- One leaf of a small double door on an outdoor cabinet; it carries the lock. 20 a year.
- Datum: the hinge axis, upright, 5 mm in front of the body's face, and the opening's mid height.
- The opening is 420 high. Its edge lies 5 mm behind the axis, and the meeting line with the other leaf 400 mm ahead.
- Two weld-on lift-off hinges, Ø10 x 50, centred 130 mm above and below mid height. The upper half goes on the leaf; the lower half, with an 18 mm pin, on the frame.
- The compressed seal's face is 2 mm behind the body's face.
- Lock with a Ø20 body, 360 mm from the axis and 30 above mid height.
- Opens nearly flat against the body.

The hinges shape this leaf more than anything else. It is 5 mm S235, laser cut to 400.5 x 414 mm, which leaves 3 mm at every edge of the opening and to the other leaf. With its back on the seal, the front stands 3 mm proud of the body.

The 10 mm barrels overlap the leaf's edge, so it is notched for them. At the upper halves the notch ends where the barrel meets the front face, so the barrel touches that edge and can be welded along it. At the lower halves the notch is 1.5 mm deeper and runs on 24 mm below the barrel, so the leaf can rise clear of the 18 mm pin. The lock's hole is 20.3 mm. The leaf weighs about 6.5 kg.

The model, in FreeCAD:

```python
"""Lock leaf."""

import math
import FreeCAD as App
import Part
from FreeCAD import Vector

DOOR_W = 810
DOOR_H = 420
LEAF_T = 5
LEAF_FRONT = 3
LEAF_GAP = 3
HINGE_D = 10
HINGE_L = 50
HINGE_UP = (-130, 130)
PIVOT_X, PIVOT_OUT = (DOOR_W - HINGE_D) / 2, HINGE_D / 2
LEAF_W, LEAF_H, LEAF_TAIL = PIVOT_X - LEAF_GAP / 2, DOOR_H - 2 * LEAF_GAP, HINGE_D / 2 - LEAF_GAP
LOCK_X = 40
LOCK_UP = 30
LOCK_D = 20


def block(w, h, z0, z1, at=(0, 0)):
    x, y = at
    return Part.makeBox(w, h, z1 - z0, Vector(x - w / 2, y - h / 2, z0))


def make_lock_leaf():
    """Its hinge axis is Y. The lock leaf lies turned half round, so its -Y is up."""
    front, up = LEAF_FRONT - PIVOT_OUT, -1
    back = front - LEAF_T
    touch = math.sqrt((HINGE_D / 2) ** 2 - front ** 2)

    plate = block(LEAF_W + LEAF_TAIL, LEAF_H, back, front, ((LEAF_W - LEAF_TAIL) / 2, 0))
    corners = [e for e in plate.Edges if e.BoundBox.ZLength > LEAF_T / 2]
    plate = plate.makeFillet(3, corners)

    cuts = []
    for y in HINGE_UP:
        cuts.append(block(2 * touch, HINGE_L / 2 + 3, back, front, (0, up * (y + HINGE_L / 4))))
        cuts.append(block(2 * touch + 3, HINGE_L, back, front, (0, up * (y + 1 - HINGE_L / 2))))
    cuts.append(Part.makeCylinder((LOCK_D + 0.3) / 2, LEAF_T, Vector(PIVOT_X - LOCK_X, up * LOCK_UP, back)))
    return plate.cut(cuts).removeSplitter()


result = make_lock_leaf()
Part.show(result)
```
